- Floor of a folding drone frame's body; ties arms, battery and landing gear together. 3,000 a year, used outdoors.
- Datum: body centre, x across, y aft, mm.
- Pillars, M3 screws: (±70,-139) and (±48,160) are arm pivots; (±57,-141), (±25.5,-50), (±25.5,51), (±58,180.5), (41,-104), (±28,-124).
- Arm clips, M3 screws: (±100.4,-166.7), (±96,-174.6), (±60.5,-102), (±51.5,-102), (±82.7,183.9), (±79.4,192.2), (±38.5,117), (±29.5,117).
- Their 2 mm pegs: (±94.2,-164.4), (±90.8,-170.5), (±59.5,-108.5), (±52.5,-108.5), (±76.3,182.4), (±73.7,188.9), (±37.5,123.5), (±30.5,123.5). Dowels, 2 mm: (±28,-114).
- Side plates: 1.5 thick, outer faces x=±30, 8 mm tabs at y=-97, 2, 102.
- Battery posts, M3: (±29.5,±85); 12 N together.
- Leg mounts at y=-114 and 158: tongue 11.8 × 2.8 along y, M3 at x=±20.5, 12 fore and aft; 40 N each.
- Boards, with leads to the battery below: M3 on 30.5 and 45 squares about (0,2).
- Small camera ahead of the nose.
- Each pivot pushes down with 46 N.

Nearly everything on the frame screws to this plate, so one accurate outline with all its holes matters more than depth. I rout it from 1.5 mm phenolic laminate. At 3,000 a year that needs no die, and holes and slots come from one setting.

Two horns at each end run out under the pivots and clips. Between them the plate narrows to a 66 mm waist. A shelf reaches 27 mm beyond the nose edge, with 3 mm slots for the camera.

M3 holes are 3.2 mm, and peg and dowel holes 2.1 mm. Tab slots are 8.02 mm long and 1.6 mm wide, so the side plates can't slide along the body. Their ends are widened to 2.8 mm, so that they bear flat on the tab. A 12 × 3 mm slot takes each leg mount's tongue. Four 10 mm holes pass leads, and windows take out weight.

The laminate is the weak point: the horns need a load test before any flight.

CAD program (CadQuery, mm):

```python
"""Bottom plate."""

import math
import cadquery as cq

SHEET = 1.5
ROUTED_R = 0.8                          # inside corners left by the burr
M3_CLEAR = 3.2
WAIST = 33                              # half width
NOSE_Y = -156
FRONT_HORN = [(56, NOSE_Y), (96, -181), (113.5, -154), (78, -129.5), (78, -98)]
REAR_HORN = [(WAIST, 97), (56, 110), (56, 154), (93, 171), (80, 200)]
BOTTOM_TAIL = (35, 175)
SHELF = [(11, -183), (16, -178), (19.5, NOSE_Y)]
FRONT_HORN_SLOT = ((84, -148), 23, 7, -33)          # centre, length, width, angle
REAR_HORN_SLOT = ((63, 170), 23, 9, 24)
FRONT_LOBE_WINDOW = ((69.5, -114.5), 10, 15, 0)
REAR_LOBE_WINDOW = ((47.5, 132.5), 8, 17, 0)
BAY_WINDOW_Y = 2
SHELF_SLOT_W, SHELF_SLOT_PITCH = 3, 10
SHELF_SLOT, SHELF_MID_SLOT = (-155.5, 27), (-151, 32)       # centre y, length
SHELF_CROSS_SLOT = (-176.5, 12, 2)
NOSE_SLOT, NOSE_HOLE = (-105, 10), (5, -96)                 # in line with the shelf's slots: centre y, length; x, y
CHIN_WINDOW = [(21, -149.5), (47.5, -149.5), (37, -141), (21, -141)]
KEEL_WINDOW = [(35, -112), (35, -124), (46, -134), (54, -134), (54, -112)]
LEAD_HOLE, LEAD_HOLE_X, LEAD_HOLE_YS = 10, 21, (0, 39)
STRAP_SLOT_W, STRAP_SLOTS = 6, [((9, 1), 38), ((12, -68), 24)]
FLOOR_WINDOW_Y, FLOOR_WINDOW = 44, (24, 36, 6)
BOARD_PATTERNS = (30.5, 45)             # flight controller and power board squares
SIDE_X = 30                             # outer face
TAB_YS, TAB_L = (-97, 2, 102), 8
TAB_END_PLAY = 0.02
TAB_SIDE_PLAY = 0.1
TAB_RELIEF = 2.8                        # across a slot's ends, so that they bear flat on the tab
SPACER_PAIRS = [(57, -141), (25.5, -50), (25.5, 51), (58, 180.5)]
LONE_SPACER = (41, -104)
BRACE_AT = (28, -124)
DOWEL_AT = 10
PEG_HOLE = 2.1
POST_X, POST_Y = 29.5, 85
FRONT_PIVOT, FRONT_SWEEP = (70, -139), -29
REAR_PIVOT, REAR_SWEEP = (48, 160), 21.5
HORN_CLIP_AT = {"front": 40, "rear": 41}
PARK_CLIP_AT = {"front": 37, "rear": 43}
CLIP_SCREWS = (9.5, 18.5)               # from the tube's axis
CLIP_PEGS, CLIP_PEG_AT = (10.5, 17.5), -6.5
LEG_YS = (-114, 158)
BOSS_AT = (20.5, 12)
TONGUE_SLOT = (12, 3)
SIDES = (1, -1)


def both_halves(points):
    """A whole outline from its +X half."""
    return points + [(-x, y) for x, y in reversed(points) if x]


def routed(points, radius=ROUTED_R):
    """A polygon of sheet with every corner rounded."""
    return cq.Workplane("XY").polyline(points).close().extrude(SHEET).edges("|Z").fillet(radius)


def window_pair(centre, length, width, angle):
    """A rectangular window and its mirror image."""
    return (
        cq.Workplane("XY")
        .rect(length, width)
        .extrude(SHEET)
        .edges("|Z")
        .fillet(ROUTED_R)
        .rotate((0, 0, 0), (0, 0, 1), angle)
        .translate((centre[0], centre[1], 0))
        .mirror("YZ", union=True)
    )


def arm_place(end, side, along=0, across=0, folded=False):
    """A point in plan, along an arm's axis from its pivot and across it, away from the way it folds."""
    (x, y), sweep = (FRONT_PIVOT, FRONT_SWEEP) if end == "front" else (REAR_PIVOT, REAR_SWEEP)
    aft = 1 if end == "rear" else -1
    angle = math.radians(-90 * aft if folded else sweep)
    return (
        side * (x + along * math.cos(angle) - aft * across * math.sin(angle)),
        y + along * math.sin(angle) + aft * across * math.cos(angle),
    )


def clip_place(end, side, parking, along, across):
    if parking:
        return arm_place(end, side, PARK_CLIP_AT[end] + along, -across, folded=True)
    return arm_place(end, side, HORN_CLIP_AT[end] + along, across)


ARMS = [(end, side) for end in ("front", "rear") for side in SIDES]
CLIPS = [(end, side, parking) for parking in (False, True) for end, side in ARMS]
PIVOTS = [arm_place(*arm) for arm in ARMS]
SPACERS = [(side * x, y) for x, y in SPACER_PAIRS for side in SIDES] + [LONE_SPACER]
BRACES = [(side * BRACE_AT[0], BRACE_AT[1]) for side in SIDES]
CLIP_HOLES = [clip_place(*clip, 0, y) for clip in CLIPS for y in CLIP_SCREWS]
CLIP_PEG_HOLES = [clip_place(*clip, CLIP_PEG_AT, y) for clip in CLIPS for y in CLIP_PEGS]
DOWELS = [(x, y + DOWEL_AT) for x, y in BRACES]
POSTS = [(sx * POST_X, sy * POST_Y) for sy in SIDES for sx in SIDES]
YOKES = [(0, y) for y in LEG_YS]
SOCKET_HOLES = [(sx * BOSS_AT[0], y + sy * BOSS_AT[1]) for y in LEG_YS for sy in SIDES for sx in SIDES]

plate = routed(both_halves(SHELF + FRONT_HORN + [(WAIST, FRONT_HORN[-1][1])] + REAR_HORN + [BOTTOM_TAIL]))

# What the top and the bottom plate have in common
for window in (FRONT_HORN_SLOT, REAR_HORN_SLOT, FRONT_LOBE_WINDOW, REAR_LOBE_WINDOW):
    plate = plate.cut(window_pair(*window))
tabs = [(side * (SIDE_X - SHEET / 2), y) for side in SIDES for y in TAB_YS]
span = TAB_L + TAB_END_PLAY - 2 * ROUTED_R
plate = (
    plate.pushPoints(tabs)
    .rect(SHEET + TAB_SIDE_PLAY, span)
    .cutBlind(SHEET)
    .pushPoints([(x, y + end * span / 2) for x, y in tabs for end in SIDES])
    .slot2D(TAB_RELIEF, 2 * ROUTED_R)
    .cutBlind(SHEET)
    .pushPoints(PIVOTS + SPACERS + BRACES + CLIP_HOLES)
    .circle(M3_CLEAR / 2)
    .cutBlind(SHEET)
)

# Windows
floor_length, floor_width, floor_radius = FLOOR_WINDOW
floor_window = (
    cq.Workplane("XY")
    .center(0, FLOOR_WINDOW_Y)
    .rect(floor_length, floor_width)
    .extrude(SHEET)
    .edges("|Z")
    .fillet(floor_radius)
)
plate = plate.cut(floor_window)
for points in (CHIN_WINDOW, KEEL_WINDOW):
    plate = plate.cut(routed(points).mirror("YZ", union=True))

# Slots
for y, length in (SHELF_SLOT, NOSE_SLOT):
    plate = (
        plate.pushPoints([(side * SHELF_SLOT_PITCH, y) for side in SIDES])
        .slot2D(length, SHELF_SLOT_W, 90)
        .cutBlind(SHEET)
    )
for (x, y), length in STRAP_SLOTS:
    plate = (
        plate.pushPoints([(side * x, y) for side in SIDES])
        .slot2D(length, STRAP_SLOT_W, 90)
        .cutBlind(SHEET)
    )
plate = (
    plate.pushPoints([(0, SHELF_MID_SLOT[0])])
    .slot2D(SHELF_MID_SLOT[1], SHELF_SLOT_W, 90)
    .cutBlind(SHEET)
    .pushPoints([(0, SHELF_CROSS_SLOT[0])])
    .slot2D(*SHELF_CROSS_SLOT[1:])
    .cutBlind(SHEET)
    .pushPoints(YOKES)
    .slot2D(*TONGUE_SLOT, 90)
    .cutBlind(SHEET)
)

# Holes
board_holes = [
    (sx * pitch / 2, BAY_WINDOW_Y + sy * pitch / 2) for pitch in BOARD_PATTERNS for sx in SIDES for sy in SIDES
]
nose_holes = [(side * NOSE_HOLE[0], NOSE_HOLE[1]) for side in SIDES]
plate = (
    plate.pushPoints([(side * LEAD_HOLE_X, y) for side in SIDES for y in LEAD_HOLE_YS])
    .circle(LEAD_HOLE / 2)
    .cutBlind(SHEET)
    .pushPoints(board_holes + POSTS + SOCKET_HOLES + nose_holes)
    .circle(M3_CLEAR / 2)
    .cutBlind(SHEET)
    .pushPoints(CLIP_PEG_HOLES + DOWELS)
    .circle(PEG_HOLE / 2)
    .cutBlind(SHEET)
)

result = plate
```
